This post hinges the two halves of a pair of tailor's shears: it stays fixed in the thumb handle, the finger half turns on it, and only a smooth top shows. From the blades' sliding plane at z = 0, two 3 mm blades with 7 mm holes fill z = -3 to 3, the thumb handle has a 7.1 mm hole from z = 3 to 6.5 with a 0.8 mm washer of 7.7 mm bore on top, and the finger handle leaves room only down to z = -3.5. An M5 screw enters from below, reaches z = 3.2 and pulls with 60 N; the post must not turn while that screw is set, nor let the moving blade rub on a thread, and a hard cut loads it sideways with 575 N at z = 0. Workrooms are damp, and the yearly need is 120,000.

Cold heading suits a small headed pin at 120,000 a year. I use 23MnB4 steel from 7 mm wire, hardened, ground on the shank and nickel plated against damp.

The shank is 6.9 mm, for 0.1 mm of play in the blades, and smooth, so the moving blade never meets a thread. It ends at z = -3, which leaves 0.5 mm before the finger handle. A straight knurl, 7.2 mm across before rolling, starts at z = 3.6, clear of the blade, and bites into the 7.1 mm hole. It keeps the post from turning, so the domed head needs no slot.

The head is 13.5 mm across, just under twice the wire, and 3 mm high, with a 0.3 mm radius beneath. The M5 thread runs 7.8 mm deep, past the screw's end. It leaves a 0.95 mm wall, 17.8 mm² in all, so 575 N gives 32 MPa of shear.

CAD program (FreeCAD, mm):

```python
"""Pivot post."""

import math

import FreeCAD as App
import Part
from FreeCAD import Vector

BLADE_T = 3
PIVOT_D = 7
BLOCK_H = 6.5
HEAD_D, HEAD_RIM, HEAD_H, HEAD_R = 13.5, 1.5, 3, 0.5
SHANK_D, UNDER_HEAD_R, POST_CHAMFER = PIVOT_D - 0.1, 0.3, 0.3
KNURL_D = 7.2
KNURL_Z = BLADE_T + 0.6
THREAD_D, PITCH, THREAD_L, BORE_L = 5, 0.8, 7.8, 9.2  # M5 to ISO 261, in the post
WASHER_T = 0.8
BORE_D = THREAD_D - PITCH
HEAD_Z = BLOCK_H + WASHER_T


def post_section(shank_d=SHANK_D):
    """Half of the post's section along its axis, before it is tapped."""
    shank, knurl, bore, end = shank_d / 2, KNURL_D / 2, BORE_D / 2, -BLADE_T
    top, rise = HEAD_Z + HEAD_H, HEAD_H - HEAD_RIM
    dome_r = ((HEAD_D / 2) ** 2 + rise**2) / (2 * rise)
    half = math.asin(HEAD_D / 2 / dome_r) / 2
    points = [Vector(x, 0, z) for x, z in [
        (0, top), (0, end + BORE_L + 0.6 * bore), (bore, end + BORE_L), (bore, end), (shank - POST_CHAMFER, end),
        (shank, end + POST_CHAMFER), (shank, KNURL_Z - POST_CHAMFER), (knurl, KNURL_Z), (knurl, HEAD_Z),
        (HEAD_D / 2, HEAD_Z), (HEAD_D / 2, HEAD_Z + HEAD_RIM),
    ]]
    dome = Part.Arc(
        points[-1],
        Vector(dome_r * math.sin(half), 0, top - dome_r * (1 - math.cos(half))),
        points[0],
    )
    return Part.Face(Part.Wire(Part.makePolygon(points).Edges + [dome.toShape()]))


def circles(shape, radius):
    """The full circles of a given radius about the post's axis."""
    return [
        e for e in shape.Edges
        if len(e.Vertexes) == 1 and abs(math.hypot(e.Vertexes[0].X, e.Vertexes[0].Y) - radius) < 1e-4
    ]


post = post_section().revolve(Vector(0, 0, 0), Vector(0, 0, 1), 360)
post = post.makeFillet(HEAD_R, circles(post, HEAD_D / 2))
post = post.makeFillet(
    UNDER_HEAD_R,
    [e for e in circles(post, KNURL_D / 2) if abs(e.Vertexes[0].Z - HEAD_Z) < 1e-4],
)

thread = Part.makeCylinder(THREAD_D / 2, THREAD_L, Vector(0, 0, -BLADE_T))

result = post.cut(thread)
Part.show(result)
```
